In a small gripper, air opens the jaws and a spring shuts them. You design what moves in between.

Measure from the cylinder cap's inner face. The Ø24 bore ends in a floor at 25 mm, with a Ø11 hole onward. The body ends at 43.5, and nothing may pass that. Air at 5 to 6 bar enters through a Ø2.5 port in the middle of the cap. The spring, 23 mm outside and 18.4 inside, sits between your piece and the floor and pushes with 157 to 194 N.

Two levers reach in from opposite sides. Their round tips, Ø4 and 7.8 mm wide, are centred 4.3 mm from the axis. They stand at 36 mm when your piece is 1.4 mm off the cap, and must follow it both ways. The stroke is 4.6 mm from the cap, with a firm stop at each end. We need 400 a year, for unlubricated air.

All the features are round about one axis, so piston, rod and stop are one turned piece. Stainless 303 cuts well and does not rust in damp air.

The head is 23.92 mm across and 3 mm thick. Its groove leaves 0.9 mm for a 1 mm O-ring: a tenth of squeeze seals while sliding and costs little force. A shallow relief, Ø16 × 0.3, lets the air spread from the small port when the head rests on the cap.

A 14.5 mm collar stands inside the spring and meets the floor after 4.6 mm, so the stroke ends on metal and not on closed coils.

The 10.94 mm rod runs in the Ø11 hole. Near its end a neck of Ø4, 4.08 mm wide, takes both lever tips and drives them in both directions. The spring pulls through this neck with at most 194 N / 12.6 mm² = 15 MPa.

The model, in CadQuery:

```python
"""Piston, drawn 1.4 off the cap, whose inner face lies at z = 82.5. The collar ends the stroke; the neck takes the levers' tips"""

import cadquery as cq

SEAL_WIDTH = 1.3
GRIP_Z = (77.5, 126)
LEVER_PIVOT = (15, 118.5)
GRIP_BORE, BORE_FLOOR, PISTON_T, PISTON_RELIEF, ROD_D, ROD_COLLAR, ROD_NECK = 24, 107.5, 3, (16, 0.3), 11, 14.5, 4
CAP_T = 5
PISTON_TRAVEL = (-1.4, 3.2)
LEVER_TIP = 4
JAW_PLAY = 0.04
CHAMFER = 0.3


def piston_back():
    return GRIP_Z[0] + CAP_T - PISTON_TRAVEL[0]


def piston_section():
    """Corners (diameter, z) of the half section, chamfers included."""
    z, d, rod, stop = piston_back(), GRIP_BORE - 0.08, ROD_D - 0.06, BORE_FLOOR - PISTON_TRAVEL[1]
    root, low = GRIP_BORE - 1.8, z + (PISTON_T - SEAL_WIDTH) / 2  # a sliding seal is squeezed by a tenth only
    n0, n1 = (LEVER_PIVOT[1] + half for half in (-LEVER_TIP / 2 - JAW_PLAY, LEVER_TIP / 2 + JAW_PLAY))
    front, tip = z + PISTON_T, n1 + 2
    return [
        (0, z), (d - 2 * CHAMFER, z), (d, z + CHAMFER),
        (d, low), (root, low), (root, low + SEAL_WIDTH), (d, low + SEAL_WIDTH),
        (d, front - CHAMFER), (d - 2 * CHAMFER, front),
        (ROD_COLLAR, front), (ROD_COLLAR, stop), (rod, stop),
        (rod, n0), (ROD_NECK, n0), (ROD_NECK, n1), (rod, n1),
        (rod, tip - CHAMFER), (rod - 2 * CHAMFER, tip), (0, tip),
    ]


relief_d, relief_depth = PISTON_RELIEF
relief = cq.Workplane("XY", origin=(0, 0, piston_back())).circle(relief_d / 2).extrude(relief_depth)

piston = (
    cq.Workplane("XZ")
    .polyline([(d / 2, z) for d, z in piston_section()])
    .close()
    .revolve(360, (0, 0, 0), (0, 1, 0))
    .cut(relief)
)

result = piston
```
